- Crosses a cupboard door between two of its three panels, and helps to keep the door square.
- Taken from the rail's own centre: the door's uprights begin 157.5 mm to either side. Each has a groove 7 mm wide and 18 mm deep along its edge, mid-thickness.
- The panels above and below have edges 6.8 mm thick, also mid-thickness, which end 15.9 mm from the centre line. They stay loose, and want a few tenths of play in height.
- The door is 19 mm thick and weighs 4.5 kg. Its sag moment of 9.5 Nm is shared by four rails, so about 2.4 Nm falls on this one.
- Heated room with changing humidity.
- Two in each door, four in each cupboard: 480 a year.

At 480 a year I want one groove cutter to serve both this rail and the uprights. The rail is 19 mm oak, 57 mm high and 315 mm long between shoulders, with a 7 mm groove in both long edges and a 6.8 mm tongue at both ends.

The grooves are 13 mm deep, which leaves a 31 mm web. The panel edges are 31.8 mm apart, so each has 0.4 mm of play and is covered by 12.6 mm of rail.

The tongues are 17.5 mm long, 0.5 mm short of the groove's bottom, so that the shoulders close. The panel grooves run out through the ends and trim the tongues to 31 mm high. Glued on both faces, that is 2 x 17.5 x 31 = 1,085 mm². Under 2.4 Nm the glue sees about 0.4 MPa at the corners, so no separate mortise is needed.

CAD program (FreeCAD, mm):

```python
"""Door middle rail."""

import FreeCAD as App
import Part
from FreeCAD import Vector

BOARD = 19
GROOVE = 7
FIT = 0.2
TENON_T = GROOVE - FIT
WIDTH = 1040
STILE = 62
RAIL = 50
JAMB_X = WIDTH / 2 - STILE
OPENING_W = JAMB_X - RAIL / 2
GAP, DOOR_FRAME = 2, 57
DOOR_W = OPENING_W - 2 * GAP
DOOR_RAIL_L = DOOR_W - 2 * DOOR_FRAME
RAIL_GROOVE = 13
DOOR_TONGUE = 17.5
TENON_L = DOOR_RAIL_L + 2 * DOOR_TONGUE

board = Part.makeBox(
    DOOR_RAIL_L, BOARD, DOOR_FRAME,
    Vector(-DOOR_RAIL_L / 2, -BOARD / 2, -DOOR_FRAME / 2),
)
tenon = Part.makeBox(
    TENON_L, TENON_T, DOOR_FRAME,
    Vector(-TENON_L / 2, -TENON_T / 2, -DOOR_FRAME / 2),
)
rail = board.fuse(tenon)

groove_bottoms = [DOOR_FRAME / 2 - RAIL_GROOVE, -DOOR_FRAME / 2]

for z in groove_bottoms:
    groove = Part.makeBox(
        DOOR_W, GROOVE, RAIL_GROOVE, Vector(-DOOR_W / 2, -GROOVE / 2, z)
    )
    rail = rail.cut(groove)

result = rail.removeSplitter()
Part.show(result)
```
